- Fixed half of a drone's outrunner motor: carries winding and bearings, and bolts to the arm. 480 a year.
- Datum: motor axis, mounting face z 0.
- Mount plate: M4 screws at 45° on a circle of 50, reaching to z 5. Openings: Ø14.5 at x 25.5 for a lead grommet, Ø12 at y ±25.5 for air, Ø9.6 in the middle.
- Winding: bore 26, stands at z 9; its coils hang to z 6.8 between radii 21 and 31.
- Two sealed bearings 8 × 19 × 6, at z 2.5 and 12.5. A 3.96 spacer parts their inner rings; a screw clamps them, with a Ø12 washer below.
- Rotor: 75 across, its skirt starts at z 8; its nose meets the upper bearing at z 18.5.
- Loads: about 75 N of thrust, either way; 2.5 N·m.
- Runs hot, in rain, upright or inverted.

Bearings and winding must share one axis, so the base is turned from 7075-T6 and then drilled. A central tower carries the winding outside and the bearings inside, and stands on a 6 mm floor.

The tower is 25.96 mm across, with a 34 mm step that holds the winding at z 9. The bearing seats are 19.02 mm: loose enough for retaining compound, since warm aluminium lets go of a press fit. About 3.5 mm of wall remains.

Between the seats a land with a 17 mm bore forms two shoulders 4 mm apart. The spacer is 0.04 mm shorter, so the clamped inner rings are drawn together and the bearings lose their play. A general tolerance of ±0.1 mm would swamp that difference, so each shoulder and each end of the spacer is held to ±0.015 mm. At worst these four errors add up to 0.06 mm, which would leave the spacer 0.02 mm too long and the play still there. So land and spacer must be measured, and paired to differ by about 0.04 mm, before the bearings are glued in. The land also stops the outer rings when thrust comes from either side.

Peak torque puts 2.5 / (4 × 0.025) = 25 N on each screw. The screws end 1 mm inside the floor, safely below the coils. A recess 30 mm across and 2.5 mm deep clears the washer. The rim ends at z 7.5, 0.5 mm short of the rotor.

The part in FreeCAD (millimetres):

```python
"""Motor base."""

from math import sqrt
import FreeCAD as App
import Part
from FreeCAD import Vector

LEAD_IN = 0.4
GLUE_PLAY = 0.02
MOTOR_D = 75
BASE_FLOOR, BASE_RIM, BASE_RIM_T = 6, 7.5, 2
TOWER_D, TOWER_H, TOWER_STEP_D, TOWER_BORE, CLIP_ROOM = 26, 18.5, 34, 17, 30
MOTOR_PCD = 50
LEAD_R = 25.5
LEAD_HOLE = 14.5
AIR_HOLE = 12
BEARING_D = 19
BEARING_W = 6
BEARING_SEAT = BEARING_D + GLUE_PLAY  # for retaining compound, as warm aluminium lets go of a press fit
BEARING_ZS = (2.5, TOWER_H - BEARING_W)
STATOR_Z = 9
RIM_GROOVE = (0.6, 0.3)
BASE_GROOVES = (2.4, 4.8)
SIDES = (1, -1)


def turned(profile):
    """Revolves a half section of (radius, z) about Z."""
    points = [Vector(x, 0, z) for x, z in profile]
    face = Part.Face(Part.makePolygon(points + points[:1]))
    return face.revolve(Vector(0, 0, 0), Vector(0, 0, 1), 360)


def grooved(r, heights):
    """The fine rings round a motor's rim, as points of its half section."""
    w, depth = RIM_GROOVE
    return [p for z in heights for p in ((r, z), (r - depth, z), (r - depth, z + w), (r, z + w))]


def pierce(shape, holes):
    for d, points in holes.items():
        for x, y in points:
            shape = shape.cut(Part.makeCylinder(d / 2, TOWER_H + 2, Vector(x, y, -1)))
    return shape


MOTOR_POINTS = [(s * MOTOR_PCD / sqrt(8), t * MOTOR_PCD / sqrt(8)) for s in SIDES for t in SIDES]
MOTOR_OPENINGS = {LEAD_HOLE: [(LEAD_R, 0)], AIR_HOLE: [(0, s * LEAD_R) for s in SIDES]}

r, seat, tower = MOTOR_D / 2, BEARING_SEAT / 2, TOWER_D / 2 - GLUE_PLAY
mouth, low, high = BEARING_ZS[0], BEARING_ZS[0] + BEARING_W, BEARING_ZS[1]
base = turned([(CLIP_ROOM / 2, mouth), (CLIP_ROOM / 2, 0), (r, 0), *grooved(r, BASE_GROOVES), (r, BASE_RIM), (r - BASE_RIM_T, BASE_RIM), (r - BASE_RIM_T, BASE_FLOOR),
               (TOWER_STEP_D / 2, BASE_FLOOR), (TOWER_STEP_D / 2, STATOR_Z), (tower, STATOR_Z), (tower, TOWER_H - LEAD_IN), (tower - LEAD_IN, TOWER_H),
               (seat + LEAD_IN, TOWER_H), (seat, TOWER_H - LEAD_IN), (seat, high), (TOWER_BORE / 2, high), (TOWER_BORE / 2, low), (seat, low),
               (seat, mouth + LEAD_IN), (seat + LEAD_IN, mouth)])
base = pierce(base, {4: MOTOR_POINTS, **MOTOR_OPENINGS})

result = base
Part.show(result)
```
